Needed: the upper guide of a pull-out handle on a cleaning robot, 2,000 a year.

- The handle is an anodised square tube, 20 mm, sliding vertically.
- The guide sits in the top of an aluminium mast with a 25 mm square bore and an outside of 30 × 37 mm. The mast's top edge is the datum. A cover lies 4 mm or more above it.
- A lock plunger with a 10 mm thread enters from the rear, 10 mm below the datum, and reaches 2 mm into the bore; its 5 mm pin goes on into the tube.
- The handle's full height is reached when a slider on the tube strikes this part's lower end, 35 mm below the datum.
- Pushing the robot with 100 N at the grip loads the guide's mouth sideways with about 630 N.
- It must run dry, among dust and splashes.

The tube slides dry on this part and strikes it from below, so acetal is the choice: slippery on anodised aluminium, tough and indifferent to water. It is injection moulded.

A square sleeve, 24.9 mm at the top, goes 35 mm into the mast. A flange 30 mm square and 3 mm thick rests on the mast's edge, so the part can't drop. What keeps it from being knocked out upward is the lock itself: a hole of 10.2 mm in the rear wall takes the last 2 mm of the plunger's thread. That saves any screw of its own.

The bore needs draft, half a degree per side. It is closest at the lower end, about 20.2 mm, and opens to 20.9 mm at the mouth. That is the trade-off: the raised handle has some play at the grip before the tube bears on the mouth. How the mouth wears under 630 N is to be tested.

The model, in CadQuery:

```python
"""Handle bush."""

import math
import cadquery as cq

WALL = 3
BASE_Z, BASE_T = 100, 4
BASE_TOP = BASE_Z + BASE_T
MAST_W = 30
MAST_BORE = 25
MAST_L = 394
MAST_TOP = BASE_TOP + MAST_L
HANDLE_W = 20
HANDLE_BUSH_L = 35
LOCK_Z = 488
LOCK_WAY = 10.2


def tan(angle):
    return math.tan(math.radians(angle))


def rounded(width, depth, radius):
    return cq.Sketch().rect(width, depth).vertices().fillet(radius)


def tapered(z, width, depth, radius, length, angle):
    """A rounded block that narrows by angle from the plane on."""
    less = 2 * abs(length) * tan(angle)
    start = rounded(width, depth, radius)
    end = rounded(width - less, depth - less, max(radius - less / 2, 0.3))
    return (
        cq.Workplane("XY", origin=(0, 0, z))
        .placeSketch(start, end.moved(cq.Location(cq.Vector(0, 0, length))))
        .loft(ruled=True)
    )


def handle_bore():
    return tapered(WALL + 1, HANDLE_W + 0.92, HANDLE_W + 0.92, 0.7, -HANDLE_BUSH_L - WALL - 2, 0.5)


def bush_moulding():
    """The flange's underside lies on z = 0."""
    bore = MAST_BORE - 0.1
    flange = cq.Workplane("XY").placeSketch(rounded(MAST_W, MAST_W, 2)).extrude(WALL)
    return (
        tapered(0, bore, bore, 1.5, -HANDLE_BUSH_L, 0.5)
        .union(flange)
        .cut(handle_bore())
    )


lock_way = (
    cq.Workplane("XZ", origin=(0, MAST_W / 2, LOCK_Z - MAST_TOP))
    .circle(LOCK_WAY / 2)
    .extrude(8)
)

result = bush_moulding().cut(lock_way)
```
